- Winds the line that closes one digit of a robotic hand. Three a hand, 150 a year.
- Datum: the gearmotor's front face. Its 3 mm shaft is 10 mm long, with a flat that leaves 2.5 mm.
- The motor gives 0.06 N m steadily and 0.16 N m when held. The pull on the line should be as high as possible.
- Line: 0.6 mm braid, 18.7 mm to wind, its end tied to this part.
- A fixed rib below the shaft, between 5.4 and 9 mm from the datum and with its top 4 mm from the shaft's axis, is there to stop the rotation at the open end. It leaves 316° of travel.
- The room has a radius of 5.8 mm up to 9 mm from the datum. Beyond it, up to 11.4 mm, is a 5.3 mm wide notch that can carry the outer end.
- A slack line must not climb out.

The highest pull comes from the smallest drum that still winds 18.7 mm within 316°. That needs a radius of at least 18.7 / 5.5 = 3.4 mm at the line's centre. A 6.6 mm drum gives 3.6 mm, and so 17 N steadily and 44 N when held.

Two 11 mm flanges leave 0.3 mm to the wall, too little for a 0.6 mm line. The line is knotted behind a 1 mm hole in a flange.

A 7 mm hub carries an M2.5 set screw that bears on the shaft's flat. Opposite it a cross hole takes a 1.5 mm spring pin, which meets the rib. The 5 mm journal at the end runs in the notch and takes part of the line's side pull off the gearbox.

It is turned from 6061 aluminium in one piece, 9.2 mm long. The hub's wall is only 2 mm thick, and a thread in metal holds there where one in printed plastic would strip.

The model, in CadQuery:

```python
"""Spool. Z = 0 is its motor end, 1.8 mm in front of the gearmotor's front face, and Z points away from the motor."""

import cadquery as cq

SHAFT_D = 3
DRUM_D = 6.6
DRUM_WIDTH = 1.6
FLANGE_D, FLANGE_THICK, HUB_D, HUB_LENGTH, JOURNAL_D, JOURNAL_LENGTH = 11, 0.8, 7, 3.6, 5, 2.4
SPOOL_CHAMFER = 0.3
HUB_FROM = 2 * FLANGE_THICK + DRUM_WIDTH
HUB_TO, HUB_PINS = HUB_FROM + HUB_LENGTH, HUB_FROM + HUB_LENGTH / 2
SPOOL_LENGTH = HUB_TO + JOURNAL_LENGTH
SET_SCREW_D = 2.5
STOP_PIN_D = 1.5
TIE_D, TIE_LIFT = 1, 0.55  # the line is knotted behind this hole in the flange, and lies once round the drum
drum_d = DRUM_D

bore, drum, flange, hub, journal = SHAFT_D / 2, drum_d / 2, FLANGE_D / 2, HUB_D / 2, JOURNAL_D / 2
spool = (
    cq.Workplane("XZ")
    .polyline([
        (bore + SPOOL_CHAMFER, 0), (flange, 0), (flange, FLANGE_THICK), (drum, FLANGE_THICK),
        (drum, HUB_FROM - FLANGE_THICK), (flange, HUB_FROM - FLANGE_THICK),
        (flange, HUB_FROM), (hub, HUB_FROM), (hub, HUB_TO), (journal, HUB_TO),
        (journal, SPOOL_LENGTH - SPOOL_CHAMFER), (journal - SPOOL_CHAMFER, SPOOL_LENGTH),
        (bore, SPOOL_LENGTH), (bore, SPOOL_CHAMFER),
    ])
    .close()
    .revolve(360, (0, 0, 0), (0, 1, 0))
)

pins = cq.Workplane("XZ", origin=(0, 0, HUB_PINS))
set_screw = pins.circle(SET_SCREW_D / 2).extrude(-HUB_D)
stop_pin = pins.circle(STOP_PIN_D / 2).extrude(HUB_D)
tie = cq.Workplane("XY").center(drum + TIE_LIFT, 0).circle(TIE_D / 2).extrude(FLANGE_THICK)

result = spool.cut(set_screw).cut(stop_pin).cut(tie)
```
